- Final gear of a rover's wheel drive, which must also slip on its shaft before a fall breaks the teeth.
- Meshes with a hardened pinion: 14 teeth, module 0.5, 20 degrees, profile shift +0.3, face 5.5 mm. Centre distance 10.5 mm, reduction 2:1.
- Sits on a hardened shaft cone: 8.3 mm at the small end, 8 degrees a side, 6.3 mm from there to the shaft's collar.
- A 12.5 mm plate, keyed to the shaft, presses on the small end. Disc springs can give up to 293 N.
- Wheel torque: 0.39 N m rated, 0.5 peak; slip wanted at 0.65. Molybdenum grease, friction about 0.08.
- Fitted through a 15 mm bore.
- Four a year.

The ratio and centre distance give 28 teeth. With no profile shift the gear would be exactly 15 mm over its tips and stick in the bore it has to pass. A shift of -0.3 balances the pinion's +0.3, keeps the centre distance and brings the tips to 14.7 mm.

The bore is the clutch. Its mean radius of 4.6 mm, divided by sin 8, gives a friction arm of 33 mm, and the plate adds about 5. At a friction of 0.08, 0.65 N m then takes roughly 210 N, which the springs can give with some in hand.

At slip the teeth carry 0.65 / 0.007 = 93 N. The ring between tooth root and cone is 1.2 mm at its thinnest. Teeth and cone both rub, so I use 42CrMo4: turned, taper-bored and hobbed, then hardened, with the cone and both faces ground afterwards to take out distortion.

CAD program (CadQuery, mm):

```python
"""Clutch gear. Hard steel on hard steel, greased: 790 MPa on the flanks at the motor's rated torque of 0.25 N m, where they bear 1100.
Its bore is the clutch's cone, which with the plate gives a friction arm of 38: the 0.65 N m at which it slips takes 210 N at a friction of 0.08,
170 N at 0.10 and 285 N at 0.06, from springs rated 293 N. It is run in and set on the bench; 0.05 more of settling costs 8%."""

import math
import cadquery as cq

MODULE = 0.5
GEAR_TEETH = 28
SHIFT = 0.3
BACKLASH = 0.05
GEAR_X = 58.5
GEAR_W = 6
CONE_D = 8.3
CONE_ANGLE = 8


def polar(r, degrees):
    return r * math.cos(math.radians(degrees)), r * math.sin(math.radians(degrees))


def tip_radius(teeth, shift):
    return MODULE * (teeth / 2 + 1 + shift)


def gear_outline(teeth, shift):
    """Involute teeth of 20 degrees, the first one on the x axis."""
    pitch, pressure = MODULE * teeth / 2, math.radians(20)
    base, tip, root = pitch * math.cos(pressure), tip_radius(teeth, shift), pitch - MODULE * (1.25 - shift)
    involute = lambda a: math.tan(a) - a
    thickness = MODULE * (math.pi / 2 + 2 * shift * math.tan(pressure)) - BACKLASH
    half = lambda r: math.degrees(thickness / (2 * pitch) + involute(pressure) - involute(math.acos(min(base / r, 1))))
    radii = [base + (tip - base) * (k / 4) ** 1.5 for k in range(5)]
    outline = cq.Workplane("XY").moveTo(*polar(root, -half(base)))
    for at in (k * 360 / teeth for k in range(teeth)):
        outline = (
            outline.lineTo(*polar(base, at - half(base)))
            .spline([polar(r, at - half(r)) for r in radii[1:]], includeCurrent=True)
            .threePointArc(polar(tip, at), polar(tip, at + half(tip)))
            .spline([polar(r, at + half(r)) for r in radii[-2::-1]], includeCurrent=True)
            .lineTo(*polar(root, at + half(base)))
            .threePointArc(polar(root, at + 180 / teeth), polar(root, at + 360 / teeth - half(base)))
        )
    return outline.close()


def cone_d(x):
    """The clutch's cone at that place on the axle."""
    return CONE_D + 2 * (x - GEAR_X) * math.tan(math.radians(CONE_ANGLE))


bore = cq.Solid.makeCone(CONE_D / 2, cone_d(GEAR_X + GEAR_W) / 2, GEAR_W)
result = gear_outline(GEAR_TEETH, -SHIFT).extrude(GEAR_W).cut(cq.Workplane(obj=bore))
```
